A window robot carries its cleaning water in this tank: 55 ml wanted, together with a separate lid that closes it at z 67.2 and adds about 6 ml.

Coordinates are the robot's, in mm. Room: x -20 to 105; y from 41 to the shell's inside, which is at 59 near x 0 and 65 near x 80. Between x -6 and 31 the shell is open above z 40, up to y 63. The chassis offers rests at z 20.4 and screw pillars with tops at z 65.7, at (-14.5, 50) and (91.5, 52).

An atomiser's round seat, 18.4 mm, presses on the tank at (12.4, 53.8, 54), facing +y and 30 degrees down. An 8 mm felt wick enters there, level along y, at z 53.45. Inside, a 2 mm felt stands against the tank's back and brings it water from both ends and from the floor. The nozzle over it is screwed on along y at x -0.9 and 25.7, y 58.4, z 51.5. Two leads run down from it to z 34.

The robot hangs at any angle. 60,000 a year.

Polycarbonate welds well to a lid of its own kind and takes tapping screws. Only mild cleaner may go in, as strong ones crack it.

The tank is a narrow trough with 1.5 mm walls along the shell, x -10 to 87, from z 20.5 up to the lid. Its front follows the shell outwards up to x 73. One deep core from above forms the inside, with 0.55 degrees of draft.

The front has a niche 34 mm wide whose back leans by 30 degrees, so the seat lies flat on it. The niche runs on down to the floor and gives the leads their way. A slide forms this face, the port and two screw bosses. The port is 7.8 mm, so it grips the 8 mm wick. A brow carries the leaning face out to the shell's opening above.

Two 1.5 mm ears rest on the pillars. The trough alone holds about 60 ml. The niche costs about 10 and the lid adds about 6: together they hold an estimated 56 ml, 1 more than the 55 asked. With its back at y 42.3 and a front that runs straight from x 35 to the corner at x 87, the tank would be 5 short. So the back stands at y 41.7, which adds 2.5 ml, and the front swells by about 2 mm between x 45 and 73, which adds 3.5. The front corner at x 87 keeps further in, as the cover slopes in above z 65 and leaves the lid's edge only 0.7 mm there; at x 73 it leaves 1 mm. Back and front stay within the room.

The lid's designer is asked for the same outline: 0.6 mm more at the back and about 2 mm at the front. The felt stands back with the wall, so the wick is to be 0.6 mm longer.

The model, in build123d:

```python
"""Tank."""

import math
from build123d import *

THIN_WALL = 1.5
DRAFT = 0.7
TANK_X, TANK_BACK_Y, TANK_FRONT_Y, TANK_Z = (-10, 87), 41.7, 57.3, (20.5, 67.2)  # body
HEAD_X, HEAD_BACK_Y, HEAD_R, HEAD_Z = (-5.7, 30.5), 45.5, 5, (64, 81.8)
NOZZLE_AT = (12.4, 53.8, 54)
PORT_D = 7.8
SPRAY_TILT = 30
NICHE_HALF = 17
BROW_HALF = 12
SEAT_T = 1.1
NOZZLE_SCREW_SPAN, NOZZLE_SCREW_Z, NOZZLE_BOSS_Y = 26.6, 51.5, 58.4
TANK_EARS = [(TANK_X[0] - 4.5, 50), (TANK_X[1] + 4.5, 52)]
CLEAR = 3.2
SMALL_PILOT = 1.75
SMALL_BOSS_D = 4.8
HEAD_PLAN = [(HEAD_X[0] + HEAD_R, HEAD_BACK_Y + HEAD_R, HEAD_R), (HEAD_X[1] - HEAD_R, HEAD_BACK_Y + HEAD_R, HEAD_R), (HEAD_X[1] - 2.2, 60.7, 2.2), (HEAD_X[0] + 2.2, 59.7, 2.2)]
# The two circles of radius 10 swell the front towards the shell, for the full 55 ml
TANK_PLAN = [(TANK_X[0] + 3, TANK_BACK_Y + 3, 3), (TANK_X[1] - 3, TANK_BACK_Y + 3, 3), (TANK_X[1] - 3, 59, 3), (73, 53, 10), (47, 50.6, 10),
             (33, TANK_FRONT_Y + 20, -20), (TANK_X[0] + 3, TANK_FRONT_Y - 3, 3)]


def lean(height, angle=DRAFT):
    return abs(height) * math.tan(math.radians(angle))


def polar(r, angle):
    return r * math.cos(math.radians(angle)), r * math.sin(math.radians(angle))


def oblong(x0, x1, y0, y1, r):
    return [(x0 + r, y0 + r, r), (x1 - r, y0 + r, r), (x1 - r, y1 - r, r), (x0 + r, y1 - r, r)]


def outline_edges(plan, grow, z):
    circles = [(Vector(x, y, z), r + grow) for x, y, r in plan]
    normals = []
    for (a, ra), (b, rb) in zip(circles, circles[1:] + circles[:1]):
        normals.append(math.atan2((b - a).Y, (b - a).X) - math.acos(max(-1, min(1, round((ra - rb) / (b - a).length, 12)))))
    on = lambda k, angle: circles[k][0] + Vector(math.cos(angle), math.sin(angle)) * circles[k][1]
    edges = []
    for k, (_, r) in enumerate(circles):
        start, end = normals[k - 1], normals[k]
        sweep = (end - start) % math.tau if r > 0 else -((start - end) % math.tau)
        edges.append(Edge.make_three_point_arc(on(k, start), on(k, start + sweep / 2), on(k, end)))
        onward = on((k + 1) % len(circles), end)
        if (onward - on(k, end)).length > 1e-3:
            edges.append(Edge.make_line(on(k, end), onward))
    return edges


def outline(plan, grow=0.0, z=0.0):
    return Wire(outline_edges(plan, grow, z))


def tiers(plan, *rows):
    """A solid through the plan's outline at rows of (grow, z)."""
    return Solid.make_loft([outline(plan, grow, z) for grow, z in rows], ruled=True)


def drafted(plan, root, tip, grow=0.0, angle=DRAFT):
    """A prism that narrows from its root to its tip."""
    return tiers(plan, (grow, root), (grow - lean(tip - root, angle), tip))


def flat(plan, z0, z1, grow=0.0):
    return Solid.extrude(Face(outline(plan, grow, z0)), (0, 0, z1 - z0))


def peg(at, root, tip, d, angle=DRAFT):
    """A boss or core pin, d across at its tip."""
    plane = Plane((*at, root), z_dir=(0, 0, 1 if tip > root else -1))
    if not angle:
        return Solid.make_cylinder(d / 2, abs(tip - root), plane)
    return Solid.make_cone(d / 2 + lean(tip - root, angle), d / 2, abs(tip - root), plane)


def rod(at, z0, z1, d):
    return peg(at, z0, z1, d, 0)


def block(x0, x1, y0, y1, z0, z1):
    return Solid.make_box(x1 - x0, y1 - y0, z1 - z0, Plane((x0, y0, z0)))


def profile(points, plane=Plane.XZ):
    """A face from corners (u, v) or (u, v, radius)."""
    face = Face(Wire.make_polygon([p[:2] for p in points]))
    for u, v, r in (p for p in points if len(p) == 3):
        face = face.fillet_2d(r, [face.vertices().sort_by_distance((u, v, 0))[0]])
    return plane * face


def turned(points, at=(0, 0)):
    """A solid of revolution from corners (r, z)."""
    return Pos(*at) * Solid.revolve(profile(points), 360, Axis.Z)


def pilot(at, mouth, floor, d):
    """A blind pilot hole for a tapping screw, with its lead-in."""
    way = math.copysign(1, floor - mouth)
    return turned([(0, mouth - way), (d / 2 + 0.4, mouth - way), (d / 2 + 0.4, mouth), (d / 2 + 0.05, mouth + way * 0.5), (d / 2 - 0.05, floor), (0, floor)], at)


SPRAY_WAY = (0, *polar(1, -SPRAY_TILT))
NOZZLE_PLANE = Plane(NOZZLE_AT, x_dir=(1, 0, 0), z_dir=SPRAY_WAY)
NICHE_KNEE_Z, NOZZLE_BACK_Y = 44.4, 60.1
WICK_Z = NOZZLE_AT[2] + SEAT_T * SPRAY_WAY[2]
NOZZLE_SCREWS = [Plane((NOZZLE_AT[0] + side * NOZZLE_SCREW_SPAN / 2, NOZZLE_BOSS_Y, NOZZLE_SCREW_Z), x_dir=(1, 0, 0), z_dir=(0, 1, 0)).location for side in (1, -1)]


def along_wick(d, y0, y1):
    return Solid.make_cylinder(d / 2, y1 - y0, Plane((NOZZLE_AT[0], y0, WICK_Z), z_dir=(0, 1, 0)))


def niche(wall):
    """The recess in the tank's front whose leaning back carries the atomiser; with a wall, what it takes from the room inside."""
    def ring(z, lean_to, grow):
        x, y = NOZZLE_AT[0], NOZZLE_AT[1] + (lean_to - NOZZLE_AT[2]) * math.tan(math.radians(SPRAY_TILT))
        half = NICHE_HALF - 1
        return outline([(x - half, y + 1, 1), (x + half, y + 1, 1), (x + half + 2, y + 20, 1), (x - half - 2, y + 20, 1)], wall + grow, z)

    foot, top = TANK_Z[0] - 1, HEAD_Z[0] + wall
    return Solid.make_loft([ring(foot, NICHE_KNEE_Z, lean(NICHE_KNEE_Z - foot)), ring(NICHE_KNEE_Z, NICHE_KNEE_Z, 0), ring(top, top, 0)], ruled=True)


def brow(inset):
    """Carries the leaning face on past the tank's front, up to the head."""
    plan = oblong(NOZZLE_AT[0] - BROW_HALF, NOZZLE_AT[0] + BROW_HALF, TANK_BACK_Y + 5, NOZZLE_BACK_Y + 1, 2)
    return drafted(plan, HEAD_Z[0] + 0.5 + inset, NOZZLE_AT[2], -inset, 1)


low, rim = TANK_Z
with BuildPart() as tank:
    add(drafted(TANK_PLAN, rim, low, 0, 0.55))
    fillet(tank.edges().group_by(Axis.Z)[0], 2)
    add([drafted(HEAD_PLAN, rim, HEAD_Z[0], 0, 0.55), brow(0)])
    add([flat([(*at, 3.5), (at[0] + way * 5, at[1], 3.5)], rim - THIN_WALL, rim) for at, way in zip(TANK_EARS, (1, -1))])
    add(niche(0), mode=Mode.SUBTRACT)
    room = drafted(TANK_PLAN, rim + 1, low + THIN_WALL, -THIN_WALL, 0.55) + brow(THIN_WALL) - niche(THIN_WALL)
    add([room, flat(HEAD_PLAN, HEAD_Z[0] + THIN_WALL, rim + 1, -THIN_WALL)], mode=Mode.SUBTRACT)
    # Bosses for the nozzle's screws, port for the wick
    add([place * peg((0, 0), -9, 0, SMALL_BOSS_D) & NOZZLE_PLANE * block(-20, 20, -20, 20, -0.5, 20) for place in NOZZLE_SCREWS])
    add([place * pilot((0, 0), 0, -5.6, SMALL_PILOT + 0.1) for place in NOZZLE_SCREWS], mode=Mode.SUBTRACT)
    add([along_wick(PORT_D, NOZZLE_AT[1] - 5, NOZZLE_AT[1] + 4), *(rod(at, rim - 3, rim + 1, CLEAR) for at in TANK_EARS)], mode=Mode.SUBTRACT)

result = tank.part
```
